- Job: turn a hoist's rope by 43° between its drum and the bore of the lifting arm.
- Datum: the sheave's axis. The rope must leave along a line 16 mm from it, and arrives in the same plane at all times.
- Rope: 3 mm braided UHMWPE, up to 1,530 N when one hook snags and the winch stalls, 0.106 m/s.
- Axle: a fixed steel shoulder of 8 mm diameter.
- Room: 11 mm between the cheeks that hold the axle; a keeper wall stands 18.5 mm from the axis.
- Inside a dusty housing that is opened once a year, so no greasing.
- Needed: 80 a year.

The outgoing line fixes the pitch diameter at 32 mm, about 10.7 times the rope. That puts the groove's root at 29 mm.

The root is 3 mm wide, like the rope, and the walls open to 5 mm at a 36 mm rim. The rope's back lies 0.5 mm below that rim, and the keeper stands 0.5 mm off it, so a slack rope can't climb out. As the rope always arrives in plane, the groove needs no wider mouth.

At stall the axle carries 2 × 1,530 × sin 21.7° = 1,131 N. The bore is 10 mm, for a lined bush with a 1 mm wall that needs no grease. Over 8 × 10 mm that is 14 MPa, at standstill; in normal lifting the sheave turns at about 63 rpm.

The width of 10 mm leaves 0.5 mm to each cheek. The piece is turned from 6061-T6, with bore and groove in one chucking so that they run true, and then anodised. The bore has a lead-in for pressing the bush.

The part in FreeCAD (millimetres):

```python
"""Sheave."""

import FreeCAD as App
import Part
from FreeCAD import Vector

Z = Vector(0, 0, 1)
LEAD_IN = 0.4
BUSH_WALL = 1
ROPE = 3
SHEAVE_D = 32
SHEAVE_RIM = 36
SHEAVE_W = 10
GROOVE_W = 5
AXLE = 8


def turned(*profile):
    """A profile of (diameter, z) corners, revolved about Z."""
    points = [Vector(d / 2, 0, z) for d, z in profile]
    face = Part.Face(Part.makePolygon(points + points[:1]))
    return face.revolve(Vector(0, 0, 0), Z, 360)


root = SHEAVE_D - ROPE
bore = AXLE + 2 * BUSH_WALL
sheave = turned(
    (bore, -SHEAVE_W / 2),
    (SHEAVE_RIM, -SHEAVE_W / 2),
    (SHEAVE_RIM, -GROOVE_W / 2),
    (root, -ROPE / 2),
    (root, ROPE / 2),
    (SHEAVE_RIM, GROOVE_W / 2),
    (SHEAVE_RIM, SHEAVE_W / 2),
    (bore + 2 * LEAD_IN, SHEAVE_W / 2),
    (bore, SHEAVE_W / 2 - LEAD_IN),
)

result = sheave
Part.show(result)
```
